Antenna masts stand on the round arm stubs of a survey drone. Two of these pieces hold each mast; 160 are needed a year.

Heights are from the stub's axis.
- Stub: 51 mm outside, thin plastic with a firm backing over 40 mm of its length. A glued seam runs along each side at axis height and may stand proud.
- On top of the stub a hollow boss, 10 mm across, rises to 29.5 mm. An antenna lead comes out of it and goes up inside the mast.
- Mast: aluminium tube, 12 mm outside and 10 inside, its foot at 44 mm. It has a 3.2 mm hole across it at 53 mm.
- The mast and its load weigh about 0.2 kg, centred 210 mm up. Shocks of 3 g give 6 N, or 1.3 N m at the stub's axis.
- A compass on top must not turn. Outdoors, with constant vibration.

One shape can serve as both halves if the clamp splits upright through mast and stub, so there is one part to print and stock. PA12 suits the load and does not mark the stub.

Each half wraps the stub with a 51.2 mm bore, a 3.5 mm wall and a width of 16 mm. The halves stand 1 mm apart, so three M3 screws draw them tight: one below the stub and two beside the mast. A small groove at axis height clears the seam.

Above, a block 30 mm wide and 8.5 mm thick in each half grips the mast from 44 to 61 mm. A 3 mm pip in its bore enters the mast's cross hole, so the compass cannot turn and the mast cannot lift out.

Below the mast's foot the bore narrows to 9 mm, which leaves a ledge for the tube and a way for the lead. It widens to 10.4 mm round the boss, which stops the clamp from turning on the stub.

CAD program (build123d, mm):

```python
"""Mast clamp. One of two like halves that grip the stub and the mast; a pip keys the mast, and the lead runs down between them."""

from build123d import *

CLEAR = {3: 3.4, 4: 4.5, 5: 5.5}  # clearance holes
STUB_D = 51
NIPPLE_D = 10
NIPPLE_TOP = 29.5
CLAMP_W = 16
CLAMP_GAP = 1
CLAMP_BORE = STUB_D + 0.2
MAST_D, MAST_FOOT, MAST_PIP_D, MAST_PIP_Z = 12, 44, 3, 53
MAST_SCREWS = [(-10, MAST_PIP_Z), (10, MAST_PIP_Z), (0, -33.5)]
UP = (Align.CENTER, Align.CENTER, Align.MIN)
DOWN = (Align.CENTER, Align.CENTER, Align.MAX)


def facing(point, way):
    """A place whose z axis points the given way."""
    return Location(Plane(origin=point, z_dir=way))


LEAD_D = NIPPLE_D + 0.4
MAST_CLAMP_T = 9

with BuildPart() as half:
    Cylinder(CLAMP_BORE / 2 + 3.5, CLAMP_W, rotation=(0, 90, 0))
    with BuildSketch(Plane.XZ):
        with Locations((0, MAST_FOOT)):
            RectangleRounded(30, 34, 4)
        with Locations((0, MAST_SCREWS[2][1] + 3)):
            RectangleRounded(CLAMP_W, 17, 5)
    extrude(amount=MAST_CLAMP_T, both=True)
    split(bisect_by=Plane.XZ.offset(-CLAMP_GAP / 2), keep=Keep.BOTTOM)
    Cylinder(CLAMP_BORE / 2, 40, rotation=(0, 90, 0), mode=Mode.SUBTRACT)
    with Locations((0, CLAMP_BORE / 2 - 1, 0)):  # room for the hull's seam
        Cylinder(2, 40, rotation=(0, 90, 0), mode=Mode.SUBTRACT)
    with Locations((0, 0, MAST_FOOT)):
        Cylinder(MAST_D / 2, 30, align=UP, mode=Mode.SUBTRACT)
        Cylinder(MAST_D / 2 - 1.5, MAST_FOOT, align=DOWN, mode=Mode.SUBTRACT)
    Cylinder(LEAD_D / 2, NIPPLE_TOP + 0.5, align=UP, mode=Mode.SUBTRACT)
    with Locations(facing((0, MAST_D / 2 - 1.5, MAST_PIP_Z), (0, 1, 0))):
        Cylinder(MAST_PIP_D / 2, 3, align=UP)
    with Locations(*[(x, 0, z) for x, z in MAST_SCREWS]):
        Cylinder(CLEAR[3] / 2, 3 * MAST_CLAMP_T, rotation=(90, 0, 0), mode=Mode.SUBTRACT)

result = half.part
```
